A servo inside a robotic thumb has a lead that would run straight into a moving bracket. The lead leaves the case through a round boss, 4 mm across and 0.8 mm high, and is 2.5 mm across over its braid. It must be turned 70° from the boss's axis close to the case and held there, while the free length beyond, which alone is braided, flexes each time the thumb swings 75° or bends 34°. It carries no load but the lead's own pull. The place is dry, with a little oil and grease about, and 600 are needed a year.

The piece has to grip two round things of different size and hold an angle, yet give a little where the lead starts to flex. A moulded NBR elbow does all of this in one piece and stands the grease.

A short socket fits over the 4 mm boss, 0.8 mm deep to match it, and is bonded there. From it a passage of 2.2 mm turns through 70°. The twisted cores pass this turn without their braid. A straight spout of 1 mm sets the direction in which the lead leaves. The braid ends in this spout and measures 2.5 mm, so the rubber squeezes it there by 0.3 mm and holds it without a clamp.

The wall is 0.8 mm, which makes the elbow 3.8 mm thick. Its centre line bends at 3 mm, so the inside of the curve keeps a radius of 1.1 mm; with a centre line below 1.9 mm the wall there would fold into itself. The boot is pressed round a bent mandrel and stripped off it.

CAD program (CadQuery, mm):

```python
"""Lead boot."""

import cadquery as cq

FOLDED_BACK = 8.5
FOLDED_OUTLET = (0, -16.5, 7.7)
OUTLET_D = 4
BOOT_R, BOOT_BEND, BOOT_SPOUT = 3, 70, 1  # a rubber elbow on the servo's outlet turns its lead away from the bracket
BOOT_BORE, BOOT_WALL = 2.2, 0.8  # it grips the end of the lead's braid, 2.5 across


def boot_form(wall):
    """The boot's passage, grown by a wall. Origin on the servo's outlet, from which the lead comes along x."""
    cup = (
        cq.Workplane("YZ")
        .workplane(offset=wall)
        .circle(OUTLET_D / 2 + wall)
        .extrude(FOLDED_OUTLET[2] - FOLDED_BACK - wall)
    )
    elbow = (
        cq.Workplane("YZ")
        .circle(BOOT_BORE / 2 + wall)
        .revolve(BOOT_BEND, (BOOT_R, 0), (BOOT_R, 1))
    )
    spout = (
        cq.Workplane("YZ")
        .circle(BOOT_BORE / 2 + wall)
        .extrude(BOOT_SPOUT)
        .rotate((0, BOOT_R, 0), (0, BOOT_R, 1), BOOT_BEND)
    )
    return cup.union(elbow).union(spout)


boot = boot_form(BOOT_WALL).cut(boot_form(0))

result = boot
```
